A cross beam has to stand 32 mm above the deck of a gantry bridge, because the carriage reaches round under it. Design the support for one end; the same piece should serve both ends, 80 a year.

Measure x outward from the bolt line and y backward from the face of the beam that carries its guides. Two M8 bolts come up through truck and deck at x = 0, y = 25 and 65, into threads in the beam's end block. The beam's flat underside runs from y = -22 to 90 and inward without limit; it ends at x = 23, as does the deck. Under the end block, which begins at x = -17, it reaches further forward, to y = -41. Keep the space in front of y = -28 free for the carriage.

The worst load on one end is about 510 N downward, acting some 100 mm in front of the beam's face, so the beam tries to roll forward. It is a wet greenhouse.

Because the load acts in front of any support that fits, the foot must reach as far forward as it can. I bring its front edge to y = -23, which leaves 5 mm to the carriage. The beam then tips about that edge with 510 N × 77 mm = 39 N m. The bolts hold it from 48 and 88 mm behind, at about 350 N on the rear one, which is little for an M8.

It is a plain block of 6061-T6, 113 by 103 mm and 32 high, milled in two clampings so that both faces are flat and parallel. They set the beam's height, so a sawn or cast face won't do.

Most of its length lies inward of the bolts, under the beam itself and not just under the end block. The two 9 mm holes go straight through. Nothing marks a top or bottom, so turned over it fits the other end. It is anodised.

CAD program (build123d, mm):

```python
"""Beam foot."""

from functools import cache
from build123d import *

UP = Vector(0, 0, 1)
CUT = Mode.SUBTRACT
CLEAR = {3: 3.4, 4: 4.5, 5: 5.5, 6: 6.6, 8: 9}
RAIL_TOP = 1000
BRIDGE_Y = 100
TRUCK_Z = (-30, 73)
DECK_T = 2
DECK = Vector(0, BRIDGE_Y, RAIL_TOP + TRUCK_Z[1] + DECK_T)
BEAM = Vector(0, -185, 1161)
BEAM_H = 108
FOOT_X, FOOT_Y, FOOT_BOLT_X, FOOT_BOLTS = (925, 1038), (-23, 80), 1027, (25, 65)
FOOT_H = BEAM.Z - BEAM_H / 2 - DECK.Z


def facing(point, way):
    return Location(Plane(origin=point, z_dir=way))


def boss(diameter, height, feet=((0, 0, 0),), way=UP, mode=Mode.ADD):
    with Locations(*(facing(foot, way) for foot in feet)):
        Cylinder(diameter / 2, height, align=(Align.CENTER, Align.CENTER, Align.MIN), mode=mode)


def drill(diameter, depth, mouths, face):
    boss(diameter, depth, mouths, -face, CUT)


@cache
def make_beam_foot():
    (inner, outer), (front, back) = FOOT_X, FOOT_Y
    with BuildPart() as foot:
        with BuildSketch():
            with Locations(((inner + outer) / 2 - FOOT_BOLT_X, (front + back) / 2)):
                RectangleRounded(outer - inner, back - front, 3)
        extrude(amount=FOOT_H / 2, both=True)
        drill(CLEAR[8], FOOT_H, [(0, y, FOOT_H / 2) for y in FOOT_BOLTS], UP)
    return foot.part


result = make_beam_foot()
```
